Two plastic plates enclose a coil of pressure tube on a robot joint. Three posts per coil hold the plates apart, and a robot has two such coils, so we need 900 posts a year.

Measured from the inner face of the first plate, the coil's top comes to 62.3 mm, and it must stay free to slide as the joint turns. The posts stand inside the coil, 80 mm from its centre. When the coil is wound tightest, its inner radius is about 100 mm.

An M8 screw comes through each plate: it reaches 15.7 mm past the first and 15 mm past the second. Each outer plate weighs 0.7 kg and gets an occasional knock. Water and grit are everywhere.

The length decides the coil's freedom. At 64 mm the second plate stands 1.7 mm clear of the top turn, enough to slide and too little for a turn to climb over its neighbour.

Loads are small, so I choose 6061-T6, which is light and does not rust in spray. Drawn bar of 19.05 mm is used with its own surface. It only needs facing, chamfering and tapping at both ends, a short job at 900 a year.

That diameter leaves a 5.5 mm wall round the M8 thread and a broad shoulder against the plastic. Its outer side reaches 89.5 mm from the coil's centre, about 10 mm short of the tightest coil.

Threads are 18 mm deep for screws that enter 15 to 16 mm, so no screw bottoms before the plate is tight. Separate threads from each end leave about 20 mm of solid bar between them.

The model, in CadQuery:

```python
"""Spacer."""

import cadquery as cq

LEAD_IN = 0.5
PITCH = {8: 1.25}
SPACER = (19.05, 64)

# plate screw: a blind tapped hole in each end
d, depth = 8, 18
core = d - PITCH[d]
run_out = 3 * PITCH[d]  # how far the drill goes on under a blind thread

part = (
    cq.Workplane("XY")
    .circle(SPACER[0] / 2)
    .extrude(SPACER[1])
    .faces("<Z or >Z")
    .edges()
    .chamfer(LEAD_IN)
)

for end in (">Z", "<Z"):
    part = part.faces(end).workplane().hole(d, depth)
    part = part.faces(end).workplane().hole(core, depth + run_out)

result = part
```
